Rocker switches are worked through a paddle stuck to the rocker, and this finger joins that paddle to the slider of a switch pusher. From the middle of the slider's underside, 1.85 mm behind its front, the hinge pin must lie across at most 3 mm down; it is 1.2 x 10 mm, knurled to 1.3 in the middle, and turns in paddle knuckles 4.3 across at y ±3.9 to 5.6, with the paddle's plate 2.15 from the pin's axis and about 100° of swing each way. The knuckles' eyes are slots along the plate, 1.4 high, in which the pin can shift 0.7 each way. The slider's I-shaped pocket is 3 deep, 9 wide, 6 high and open below, with 2 mm bars, a 4.2 waist and 1 mm wards on the floor of the upper bar beyond y ±3; a 2.3 x 1.78 window under its top leads to the back, 4.2 behind the front, where a catch has 1.4 of room and should yield to a 10 N hand pull. It takes 10 N, or 20 N stalled; 100,000 a year.

The pin should sit as high as it can, since every millimetre below the slider takes room from the rocker. At 2.3 mm down, the 4.3 mm knuckles clear the slider by only 0.15 mm with the pin in their middle. A push takes up 0.1 mm of play in their slots and 0.08 mm over the key, so at that height they are 0.03 mm too high and rub on the slider under load. The pin therefore lies 2.5 mm down, which leaves 0.17 mm in a push and keeps within the 3 mm allowed.

A barrel 3.9 mm across holds the pin. Its radius of 1.95 mm keeps it 0.2 mm off the paddle's plate with the pin in mid-slot and 0.1 mm off in a push, and its 7.4 mm length leaves 0.2 mm to each knuckle. The bore is 1.15 mm, so the knurled pin presses in and needs no other fixing. The wall round it is nearly 1.4 mm.

The finger is moulded in acetal, which stands both the press fit and the flexing of the catch. That catch is a 0.9 mm tongue in the key's head, which bends 0.35 mm to hook behind the slider. The I-shaped key takes push and pull on its bars, and notches in its back clear the wards, so it can't go in reversed.

CAD program (OpenSCAD, mm):

```openscad
// Hinge finger.

$fn = 96;
eps = 0.01;

FACE_X = 18.6;
SLIDER_BACK_X = 14.4;
KEY_W = 9;
KEY_H = 6;
KEY_BAR = 2;
KEY_WAIST = 4.2;
KEY_R = 0.4;
KEY_DEPTH = 3;
KEY_GAP = 0.08;
// steps in the pocket's floor, which keep out a key that is turned back to front
WARD_Y = 3;
WARD_H = 1;
LATCH_W = 1.8;
LATCH_T = 0.9;
LATCH_SLIT = 0.5;
LATCH_ROOM = 0.7;
LATCH_TIP_X = 13.45;
LATCH_BARB = 0.35;
LATCH_RAMP = 60;
FINGER_X = 16.75;
STEM_D = 3.6;
HINGE_DROP = 2.5;  // keeps the paddle's knuckles off the slider in a push
BARREL_D = 3.9;
BARREL_L = 7.4;
PIN_D = 1.2;
PIN_PRESS = 0.05;
PIN_CHAMFER = 0.25;
KNUCKLE_R = 0.4;
FIT = 0.1;
SIDES = [1, -1];

front = FACE_X - FINGER_X;
rear = front - KEY_DEPTH;

function arc(centre, r, from, to) =
    let (n = $fn / 4)
    [for (i = [0:n]) let (a = from + (to - from) * i / n) centre + r * [cos(a), sin(a)]];

// The I-shaped key's outline, drawn in by an inset everywhere but at its flat underside
function key_outline(gap, inset = 0) =
    let (
        wide = KEY_W / 2 - gap,
        waist = KEY_WAIST / 2 - gap,
        foot = KEY_BAR - gap,
        head = KEY_H - KEY_BAR + gap,
        top = KEY_H - gap,
        outer = KEY_R - inset,
        inner = KEY_R + inset,
        right = concat(
            [[wide - inset, 0]],
            arc([wide - KEY_R, foot - KEY_R], outer, 0, 90),
            arc([waist + KEY_R, foot + KEY_R], inner, 270, 180),
            arc([waist + KEY_R, head - KEY_R], inner, 180, 90),
            arc([wide - KEY_R, head + KEY_R], outer, 270, 360),
            arc([wide - KEY_R, top - KEY_R], outer, 0, 90)
        )
    )
    concat(right, [for (i = [len(right) - 1:-1:0]) [-right[i][0], right[i][1]]]);

// The key's body, with chamfers round its back and front
module key_body(back_chamfer = 0.3, front_chamfer = 0.1) {
    // x and inset of each section
    sections = [
        [rear, back_chamfer],
        [rear + back_chamfer, 0],
        [front - front_chamfer, 0],
        [front, front_chamfer]
    ];
    n = len(key_outline(KEY_GAP));
    last = len(sections) - 1;
    polyhedron(
        points = [for (s = sections) for (p = key_outline(KEY_GAP, s[1])) [s[0], p[0], p[1]]],
        faces = concat(
            [[for (j = [0:n - 1]) j]],
            [[for (j = [n - 1:-1:0]) last * n + j]],
            [for (i = [0:last - 1]) for (j = [0:n - 1])
                [i * n + j, (i + 1) * n + j, (i + 1) * n + (j + 1) % n]],
            [for (i = [0:last - 1]) for (j = [0:n - 1])
                [i * n + j, (i + 1) * n + (j + 1) % n, i * n + (j + 1) % n]]
        ),
        convexity = 6
    );
}

// The key that goes into the slider's pocket; the origin is in the middle of the slider's underside, 1.85 behind its front, and x points to the front.
module key() {
    top = KEY_H - KEY_GAP;
    root = front - LATCH_T;
    tip = LATCH_TIP_X - FINGER_X;

    difference() {
        key_body();
        // Notches in the back of its head for the slider's wards
        for (side = SIDES)
            mirror([0, side < 0 ? 1 : 0, 0])
                translate([rear - eps, WARD_Y - 2 * FIT, KEY_H - KEY_BAR])
                    cube([WARD_H + FIT + eps, KEY_W, KEY_BAR + eps]);
        // The tongue, freed by a slit at each side and a gap under it
        translate([tip, -LATCH_W / 2 - LATCH_SLIT, top - LATCH_T - LATCH_ROOM])
            cube([root - tip, LATCH_W + 2 * LATCH_SLIT, LATCH_T + LATCH_ROOM + eps]);
    }

    // Foot and crest of the ramp that lies against the slider's back, from the finger's axis
    run = 1 / tan(LATCH_RAMP);
    foot = SLIDER_BACK_X - FINGER_X + KEY_GAP * run;
    crest = SLIDER_BACK_X - FINGER_X - LATCH_BARB * run;
    rotate([90, 0, 0])
        linear_extrude(LATCH_W, center = true)
            polygon([
                [root + eps, top],
                [foot, top],
                [crest, KEY_H + LATCH_BARB],
                [crest - 0.1, KEY_H + LATCH_BARB],
                [tip, top - 0.05],
                [tip, top - LATCH_T],
                [root + eps, top - LATCH_T]
            ]);
}

module barrel() {
    rotate_extrude()
        intersection() {
            offset(r = KNUCKLE_R)
                square([BARREL_D - 2 * KNUCKLE_R, BARREL_L - 2 * KNUCKLE_R], center = true);
            translate([0, -BARREL_L / 2])
                square([BARREL_D, BARREL_L]);
        }
}

module pin_hole() {
    r = (PIN_D - PIN_PRESS) / 2;
    cylinder(r = r, h = BARREL_L + 2 * eps, center = true);
    for (end = [0, 1])
        mirror([0, 0, end])
            translate([0, 0, BARREL_L / 2 - PIN_CHAMFER])
                cylinder(r1 = r, r2 = r + PIN_CHAMFER + eps, h = PIN_CHAMFER + eps);
}

module finger() {
    difference() {
        union() {
            translate([rear, -STEM_D / 2, -HINGE_DROP])
                cube([BARREL_D / 2 - 0.3 - rear, STEM_D, HINGE_DROP + eps]);
            translate([0, 0, -HINGE_DROP])
                rotate([90, 0, 0])
                    barrel();
        }
        translate([0, 0, -HINGE_DROP])
            rotate([90, 0, 0])
                pin_hole();
    }
    key();
}

finger();
```
